- Separates a cathode at 3 kV from the earthed plate above it, and passes the cathode's heat into that plate.
- Datum: common axis of the head.
- Cathode face: ring, 75 mm outside, 50 mm bore. Plate: flat, 104 mm across.
- An earthed anode, 46 mm across, passes through the middle; an earthed shield of 87 mm bore surrounds everything.
- Three M3 plastic screws on a 31 mm radius at 0°, 120° and 240° pull the cathode up.
- A connector's ceramic, 5.5 mm across, passes through at 180° on the same radius.
- Heat: up to 90 W for two minutes, in vacuum, where air gaps carry almost nothing.
- 100 pieces a year.

Few materials hold off 3 kV and also conduct heat; alumina does both. At 3 mm thick it sees 1 kV/mm, and passes 25 W/mK × 2,454 mm² / 3 mm = 20 W/K. So 90 W costs under 5 K in the ceramic itself. The joints on each side matter more, and both faces are ground flat for that reason.

The disc is 84 mm across, 4.5 mm past the cathode's edge, which lengthens the surface path to the earthed plate. Its bore is 48 mm: 1 mm inside the cathode's bore, and still 1 mm clear of the anode.

It is pressed and fired, which shrinks it, so the holes have room: 4 mm for the M3 screws and 7 mm for the connector. A plain flat ring with straight holes keeps the press tool simple.

The part in build123d (millimetres):

```python
"""Insulator."""

from build123d import *

INSULATOR_T = 3
TARGET = (75, 50, 0.5)
CATHODE_BORE = TARGET[1]
CATHODE_BOLTS = 31
JACK_AT = (-CATHODE_BOLTS, 0)
SHIELD_BORE = 87
ANODE_D = CATHODE_BORE - 4
UP = (Align.CENTER, Align.CENTER, Align.MIN)
CUT = Mode.SUBTRACT


def rod(d, z0, z1, mode=Mode.ADD):
    with Locations((0, 0, z0)):
        Cylinder(d / 2, z1 - z0, align=UP, mode=mode)


def ring(d, bore, h):
    with BuildPart() as piece:
        rod(d, 0, h)
        rod(bore, 0, h, CUT)
    return piece.part


with BuildPart() as insulator:
    add(ring(SHIELD_BORE - 3, ANODE_D + 2, INSULATOR_T))
    with PolarLocations(CATHODE_BOLTS, 3):
        Hole(2)
    with Locations(JACK_AT):
        Hole(3.5)

result = insulator.part
```
